Between a robot's base and its connector box, cables pass a cast tunnel that must be shut against cement dust. Sizes are from the tunnel's centreline and the base's underside.

- The tunnel is as cast: 210 mm wide, from 50 to 140 mm high, corners of radius 15.
- A steel cable shelf runs through it, 110 mm wide, from 55 to 60 mm high.
- Above the shelf pass two round, sleeved bundles: 13 mm across at x −5.5, height 70, and 12 mm at x 30, height 69.5.
- The bundles already have their plugs on, so nothing can be threaded over their ends.
- On its centreline the tunnel is only 22 mm long.
- The cables do not move here.
- 600 a year.

A soft block can take up the rough cast wall and close round the cables at once. NBR sheet, 10 mm thick, is cut on a steel-rule die, which makes the outline, slot, holes and slits together.

The outline is 2 mm larger than the tunnel all round, 214 × 94 mm, so the seal is squeezed as it goes in. A slot of 110 × 5 mm slides over the shelf. The holes are 12.5 and 11.5 mm, each 0.5 mm under its bundle, so the rubber grips.

Since the plugs are already fitted, a slit runs from each hole to the top edge. The seal is opened there, laid round the bundle and let go. The tunnel's squeeze then shuts the slits. Between the shelf's slot and each hole 3.75 mm of rubber remains. Ten millimetres is less than half of the tunnel's shortest length.

The model, in CadQuery:

```python
"""Tunnel seal. It is slid onto the shelf, and goes round the bundles by two slits, which shut as it is squeezed into the cast tunnel."""

import cadquery as cq

TUNNEL = [(-105, 50, 15), (105, 50, 15), (105, 140, 15), (-105, 140, 15)]
SHELF_T = 5
SHELF_HALF = 55
SHELF_Y = 60
TUNNEL_SEAL_T = 10
TUNNEL_SEAL_RISE = 2
SLIT = 0.2
CLIP_BAND = 1.5
MAIN_BUNDLE = 13
SUPPLY_BUNDLE = 12
SHELF_CLIPS = [(MAIN_BUNDLE, -20, 1), (SUPPLY_BUNDLE, 44, -1)]  # bundle, x, way along x
SQUEEZE = 2


def tunnel_way(k):
    bundle, x, way = SHELF_CLIPS[k]
    across, up = clip_centre(bundle)
    return x + way * across, SHELF_Y + up + TUNNEL_SEAL_RISE


def clip_centre(bundle):
    return bundle / 2 + 8, bundle / 2 + CLIP_BAND


left, low, radius = TUNNEL[0]
right, top, _ = TUNNEL[2]
high = top - low

seal = (
    cq.Workplane("XY")
    .center((left + right) / 2, (low + top) / 2)
    .rect(right - left + 2 * SQUEEZE, high + 2 * SQUEEZE)
    .extrude(TUNNEL_SEAL_T)
    .edges("|Z")
    .fillet(radius + SQUEEZE)
)
seal = seal.cut(
    cq.Workplane("XY")
    .center(0, SHELF_Y - SHELF_T / 2)
    .rect(2 * SHELF_HALF, SHELF_T)
    .extrude(TUNNEL_SEAL_T)
)
for k, (bundle, _, _) in enumerate(SHELF_CLIPS):
    way = cq.Workplane("XY", origin=(*tunnel_way(k), 0))
    seal = seal.cut(way.circle((bundle - 0.5) / 2).extrude(TUNNEL_SEAL_T))
    seal = seal.cut(way.center(0, high / 2).rect(SLIT, high).extrude(TUNNEL_SEAL_T))

result = seal
```
